Limit switches stop a vertical carriage near each end of its travel. Please design the support that holds one switch beside the square mast.

Measure outward from the mast's side face and backward from its front face. The switch is an M12 × 1 barrel lying front to back, 55 mm out. Its thread runs from 24 mm ahead of the front face to 26 mm behind it, and a nut 6 mm thick goes on each side of the support. The fitter must be able to shift the switch 15 mm up or down. A vertical 12 mm cable conduit also fastens to the support; its centre is 76 mm out and its rear side 10 mm back.

A moving bracket passes 18 mm behind the front face, so stay ahead of it. With its clamp and screws it keeps between 6 and 33 mm out. The casing is 98 mm out. A hand may lean on the switch with 100 N. Two per machine, 300 a year.

This is a flat plate standing out from the mast, laser-cut from 4 mm S235 with no bends. Its front face lies 10 mm behind the mast's front, against the conduit. Its back is then at 14 mm, 4 mm clear of the moving bracket. The rear nut and the switch reach further back, but they begin 44 mm out, beyond the bracket's 33 mm.

The plate is 83 mm long, just enough to pass the conduit's outer side at 82 mm. It is 70 mm high at the mast. A hand's 100 N, 55 mm out, gives 5,500 / 187 = 29 N/mm² at the root.

A vertical slot, 12.5 mm wide and 50 mm long, takes the switch. That lets it move 19 mm either way from the middle, and the two nuts lock it at any height. The outer corners are rounded to 8 mm for the fitter's hands.

CAD program (FreeCAD, mm):

```python
"""Sensor lug.

x = 0 is the mast's side face, and -x points outward; SENSOR_X alone counts from the mast's middle.
y points up, from the plate's mid-height. z = 0 is the plate's back, 14 mm behind the mast's front face, and z points forward.
"""

import FreeCAD as App
import Part
from FreeCAD import Vector

MAST = 100
SENSOR_X = -105
SENSOR_LUG = (83, 70, 4)

length, h = SENSOR_LUG[0], SENSOR_LUG[1] / 2
plate = Part.makeBox(length, 2 * h, SENSOR_LUG[2], Vector(-length, -h, 0))
corners = [
    e for e in plate.Edges
    if abs(e.BoundBox.ZLength - SENSOR_LUG[2]) < 0.001 and abs(e.CenterOfMass.x + length) < 0.001
]
plate = plate.makeFillet(8, corners)

x = SENSOR_X + MAST / 2  # the slot sets the switching point
r = 12.5 / 2
y = (SENSOR_LUG[1] - 20) / 2 - r
slot = Part.Wire([
    Part.LineSegment(Vector(x + r, -y, 0), Vector(x + r, y, 0)).toShape(),
    Part.Arc(Vector(x + r, y, 0), Vector(x, y + r, 0), Vector(x - r, y, 0)).toShape(),
    Part.LineSegment(Vector(x - r, y, 0), Vector(x - r, -y, 0)).toShape(),
    Part.Arc(Vector(x - r, -y, 0), Vector(x, -y - r, 0), Vector(x + r, -y, 0)).toShape(),
])

result = plate.cut(Part.Face(slot).extrude(Vector(0, 0, SENSOR_LUG[2])))
Part.show(result)
```
